Mechanics reach some bolts inside the wing through square hand holes in its upper cloth. We need a closure for the rear holes that comes off without tools and goes back many times.

The hole is 90 x 90 mm seen from above, with 15 mm corners. Its middle lies 95 mm forward of the rear spar's axis. The surface there is practically flat and slopes down toward the rear at about 15 degrees. The cloth round the hole is 0.3 mm thick and has no frame, so it can't carry screws.

At 3.8 g the suction is about 2 kPa, or 16 N on the opening. Rain must stay out. There are two such holes on each wing, so 400 closures a year.

Since the edge of the hole is only cloth, the closure should be as soft as what it lies on. A stiff lid would chafe and lift at its corners. I use the same 0.3 mm cloth, laser-cut, in one layer on the outside.

The patch measures 120 x 120 mm seen from above, which is 124 mm along the slope. It overlaps the hole by 15 mm on every side. That lap takes hook-and-loop tape, so the patch peels off by hand and presses back on.

Hook-and-loop tape alone doesn't keep rain out: water runs down the slope into the front edge of the lap, and through the hooks to the hole 15 mm on. So a waterproof adhesive tape, 38 mm wide, goes over all four edges, half on the patch and half on the wing's cloth. The rear strip is laid first, then the sides and the front one last, so that the upper strips lap over the lower. This tape peels off by hand too, and is renewed at each closing, which takes about 0.64 m. The model shows only the cloth, since both tapes are cut from the roll.

A soft patch pulls first at the edge of the hole, so the hook-and-loop tape is loaded in peel there and not evenly over the lap. That edge is about 330 mm long. Sixteen newtons along it make 0.05 N/mm, and such tape peels at about 0.1 N/mm or more, so it holds about twice over. The surface is flat here, so a plain rectangle lies down without a crease.

The model, in build123d:

```python
"""Rear access patch."""

import math
from functools import cache
from build123d import *

def sin(degrees):
    return math.sin(math.radians(degrees))


def tan(degrees):
    return math.tan(math.radians(degrees))


def oblong(u0, v0, u1, v1, radius=0):
    return [(u0, v0, radius), (u1, v0, radius), (u1, v1, radius), (u0, v1, radius)]


CLOTH = 0.3
SPARS = (("tube", 50.8, 1.5), ("tube", 76.2, 1.7))
NOSE_ARC, CAMBER = (886, 52), [(790, 150, 420), (540, 169, 1200), (250, 117, 2500)]  # x and radius; x, z and radius of the top's corners
ACCESS, ACCESS_X, ACCESS_LAP = 90, (95, 655), 15  # hand holes in the top of the cloth


def solve(error, a, b):
    """The value near a and b at which error is nil."""
    ea, eb = error(a), error(b)
    while abs(eb) > 1e-7:
        a, ea, b = b, eb, b - eb * (b - a) / (eb - ea)
        eb = error(b)
    return b


def corner_arcs(corners, out=0):
    """Start, middle and end of the arc at each corner (u, v, radius) of a polygon that runs anticlockwise, moved outward by out."""
    points, arcs = [Vector(*c[:2]) for c in corners], []
    for k, (here, corner) in enumerate(zip(points, corners)):
        radius = corner[2] if len(corner) > 2 else 0
        back, ahead = (points[k - 1] - here).normalized(), (points[(k + 1) % len(points)] - here).normalized()
        if not radius:
            arcs.append([here] * 3)
            continue
        half, inward = back.get_angle(ahead) / 2, (back + ahead).normalized()
        centre, grown = here + inward * (radius / sin(half)), 1 + math.copysign(1, ahead.cross(back).Z) * out / radius
        arc = [here + back * (radius / tan(half)), centre - inward * radius, here + ahead * (radius / tan(half))]
        arcs.append([centre + (p - centre) * grown for p in arc])
    return arcs


def outline(corners, out=0):
    """The closed wire of lines and arcs round those corners."""
    arcs, edges = corner_arcs(corners, out), []
    for arc, following in zip(arcs, arcs[1:] + arcs[:1]):
        if (arc[0] - arc[2]).length > 1e-6:
            edges.append(Edge.make_three_point_arc(*arc))
        if (arc[2] - following[0]).length > 1e-6:
            edges.append(Edge.make_line(arc[2], following[0]))
    return Wire(edges)


def sketch(corners, out=0, plane=Plane.XY):
    return plane * Face(outline(corners, out))


def end_corner(x, radius, toward):
    """The corner on the underside whose arc has its centre at x."""
    way = math.copysign(1, x - toward[0])
    return solve(lambda u: way * (u - x) - radius / math.tan(math.atan2(toward[1], way * (u - toward[0])) / 2), x + way * 200, x + way * 210), 0, radius


AEROFOIL = [end_corner(0, SPARS[0][1] / 2, CAMBER[-1]), end_corner(*NOSE_ARC, CAMBER[0]), *CAMBER]


def wrap(corners, inside, thickness, length, keep):
    """Sheet wrapped round a section, inside off it: the part that lies within the polygon keep."""
    with BuildPart() as sheet:
        with BuildSketch(Plane.XZ):
            add(sketch(corners, inside + thickness))
            add(sketch(corners, inside), mode=Mode.SUBTRACT)
            add(sketch(keep), mode=Mode.INTERSECT)
        extrude(amount=length / 2, both=True)
    return sheet.part


@cache
def make_rear_access_patch():
    """The cloth alone: hook-and-loop tape goes under its lap, and waterproof tape over its edges."""
    return wrap(AEROFOIL, CLOTH, CLOTH, ACCESS + 2 * ACCESS_LAP, oblong(ACCESS_X[0] - ACCESS / 2 - ACCESS_LAP, 30, ACCESS_X[0] + ACCESS / 2 + ACCESS_LAP, 200))


result = make_rear_access_patch()
```
